Design the housing for a circuit board that rides on a robot's column, in dust, splashes and vibration (IP65). It gives off about 10 W.

Datum: the middle of the shelf below, which has four 4.5 mm holes at (±60, ±55).

- Board: 96 (x) × 172 (y) × 1.6 mm. Its four holes for M4 are 56 × 162 apart, their middle 10 mm to +x of the board's. It needs 6 mm below and 30 above.
- Seven cables of 7 mm arrive from -x through M12×1.5 glands, 17.3 mm over their corners. Each leads to a socket on the board's -x edge; the sockets are 22 mm apart. The leads need about 50 mm to bend.
- A flat lid on a foam gasket closes the top. It will be cut to suit your rim.

We'll need 600 a year.

Posts, bosses and a tight floor in one piece point to a casting. A356 also carries the board's 10 W to the outside. The box is sand cast mouth down over one core, with 6 mm walls and 1.2° of draft. The rim is milled flat, for the gasket.

It measures 170 × 204 × 62 mm. The board sits 26 mm towards +x, which leaves some 56 mm between the gland wall and its edge for the leads. Posts lift it to 20 mm, 14 above the floor, and 40 remain up to the rim.

The glands stand in a row at the sockets' pitch of 22 mm, so each lead runs straight to its own socket and nearly 5 mm stay between the hexagons. Their seats are spot faced, and about 5.6 mm of wall is left for the thread.

The shelf's screws enter blind bosses 13 mm high, so no hole pierces the floor. Four more bosses in the corners take the lid's M4 screws.

The model, in CadQuery:

```python
"""Converter box."""

import math
import cadquery as cq

STOCK = 3  # machining stock on castings
DRAFT = 1.2
PITCH = {4: 0.7}
DRILL_POINT = 140
SIDES = (1, -1)  # left, right
CONVERTER_SIZE = (170, 204, 62)
CONVERTER_WALL = 6
BOARD_X = 26
BOARD_Z = 20
BOARD_SCREW = (28, 81)
GLAND_PITCH, GLAND_Z = 22, 27


def block(top, width, height, length, radius):
    """A rounded block hanging from a height, narrowing downwards by the draft."""
    outline = cq.Sketch().rect(width, height).vertices().fillet(radius)
    where = cq.Plane(origin=(0, 0, top), xDir=(1, 0, 0), normal=(0, 0, -1))
    return cq.Workplane(where).placeSketch(outline).extrude(length, taper=DRAFT)


def tapped(d, depth):
    """The room of a tapped hole that goes down from the origin."""
    pitch = PITCH[d]
    r, core = d / 2, round(d - pitch, 1) / 2
    drilled = depth + 3 * pitch
    point = core / math.tan(math.radians(DRILL_POINT / 2))
    return (
        cq.Workplane("XZ")
        .polyline([(0, 0), (r, 0), (r, -depth), (core, -depth), (core, -drilled), (0, -drilled - point)])
        .close()
        .revolve(360, (0, 0), (0, 1))
    )


LID_SCREWS, CONVERTER_FEET = ([(sx * x, sy * y) for sx in SIDES for sy in SIDES] for x, y in ((77, 94), (60, 55)))
BOARD_POSTS = [(BOARD_X + 10 + sx * BOARD_SCREW[0], sy * BOARD_SCREW[1]) for sx in SIDES for sy in SIDES]
GLAND_X = 1.2 - CONVERTER_SIZE[0] / 2
GLAND_SEATS = [(GLAND_PITCH * k, GLAND_Z) for k in range(-3, 4)]


def converter_box_casting():
    length, width, height = CONVERTER_SIZE
    top = height + STOCK
    cavity = block(top, length - 2 * CONVERTER_WALL, width - 2 * CONVERTER_WALL, top - CONVERTER_WALL, 6)
    # posts left standing in the cavity: spots, foot radius, top radius, height
    for spots, r1, r2, h in (
        (LID_SCREWS, 8, 6, top),
        (CONVERTER_FEET, 6, 5, 13),
        (BOARD_POSTS, 6, 4.5, BOARD_Z),
    ):
        for x, y in spots:
            cavity = cavity.cut(cq.Workplane(obj=cq.Solid.makeCone(r1, r2, h, cq.Vector(x, y, 0))))
    return block(top, length, width, top, 8).cut(cavity)


# lid face
box = converter_box_casting().cut(
    cq.Workplane("XY", origin=(0, 0, CONVERTER_SIZE[2]))
    .rect(CONVERTER_SIZE[0] + 30, CONVERTER_SIZE[1] + 30)
    .extrude(2 * STOCK)
)

# lid threads
for x, y in LID_SCREWS:
    box = box.cut(tapped(4, 10).translate((x, y, CONVERTER_SIZE[2])))

# board threads
for x, y in BOARD_POSTS:
    box = box.cut(tapped(4, 10).translate((x, y, BOARD_Z)))

# foot threads
for x, y in CONVERTER_FEET:
    box = box.cut(tapped(4, 8).mirror("XY").translate((x, y, 0)))

# gland seats
box = box.cut(cq.Workplane("YZ", origin=(GLAND_X - 1, 0, 0)).pushPoints(GLAND_SEATS).circle(19 / 2).extrude(1))

# gland threads, through the wall
box = box.cut(cq.Workplane("YZ", origin=(GLAND_X, 0, 0)).pushPoints(GLAND_SEATS).circle(12 / 2).extrude(9))

result = box
```
